- Ties a spool post to its foot on a robot's turntable, at the upper edge of the foot.
- Datum: waist axis; x rearward, y to the spool side, z from the floor.
- Post: steel tube, 90 × 30, outer corner radius 6, y 118 to 148. It leans 5° in x; its middle is at x 232 at z 309.
- Foot: bent steel plate, 6.35 thick, top edge at z 306. One leg lies along x 196 to 202 from y 10, the other along y 112 to 118 as far as x 274.
- Turntable: rear face x 196 up to y 95, then sloping away to x 124, y 150.
- A guide arm on the post's outer side begins at z 314.
- Force from the post: 1.2 kN along y and 0.95 kN along x.
- Joints are permanent; indoors; 300 a year.

Only 8 mm of height is free between the foot's edge and the guide arm, so the tie is a flat plate: 6.35 mm S355, laser-cut, lying on the foot's top edge and welded to foot and post.

The plate surrounds the tube, so all four walls take the load and not just the one against the foot. Its opening is 92.2 mm long and 30.9 mm wide. The leaning tube needs 90.9 mm over the plate's thickness, so a tube of exact size would slide through 91.2 × 30.2 mm. But cold-formed tube may be 1% over size, and 0.5 mm on its short sides: at 90.9 × 30.5 it needs 91.8 × 30.5 mm, and the smaller opening would be 0.6 mm too short and 0.3 mm too narrow. The room across the width is on the outer side, since the inner wall lies against the foot. That leaves about 1 mm beside a tube of exact size, which a fillet weld closes easily.

Toward the turntable the outline follows both legs of the foot. A slanting edge joins their ends, which makes the plate a gusset across the bend and stops the foot from opening under the 1.2 kN. It keeps 2 mm off the turntable's rear face. Beyond the tube only 5.2 mm of plate remains on the outer side, and 4.9 mm at the end toward the turntable, still enough to carry the weld.

The model, in CadQuery:

```python
"""Stand collar. x and y are the brief's; z = 0 is the plate's underside, 306 above the floor."""

from math import radians, tan
import cadquery as cq

PLATE_6 = 6.35

POST = (90, 30, 3)
POST_NEAR = 118
POST_TOP = (212, 538)
POST_LEAN = 5
POST_FAR = POST_NEAR + POST[1]
FOOT_TOP, FOOT_RIB = 306, [(198, 14, 1), (214, 14, 6), (291, 108, 10), (291, 154, 4), (181, 154, 4), (181, 116, 4), (198, 104, 6)]


def prism(points, thickness):
    """A plate with rounded corners, from its corners (x, y, radius), anticlockwise."""
    body = cq.Workplane("XY").polyline([(x, y) for x, y, r in points]).close().extrude(thickness)
    for x, y, r in points:
        body = body.edges(cq.selectors.NearestToPointSelector((x, y, thickness / 2))).fillet(r)
    return body


def stand_collar(thickness):
    """It spans the bend of the foot and surrounds the leaning post, so that the whole tube bears."""
    wide, deep, wall = POST
    # The opening also passes a cold-formed tube at its upper limit, 90.9 x 30.5; the inner wall lies against the foot
    middle, half = POST_TOP[0] + (POST_TOP[1] - FOOT_TOP - PLATE_6 / 2) * tan(radians(POST_LEAN)), wide / 2 + 1.1
    near, far = POST_NEAR - 0.1, POST_FAR + 0.8
    opening = (
        cq.Workplane("XY")
        .center(middle, (near + far) / 2)
        .rect(2 * half, far - near)
        .extrude(thickness)
        .edges("|Z")
        .fillet(wall)
    )
    return prism(FOOT_RIB, thickness).cut(opening)


result = stand_collar(PLATE_6)
```
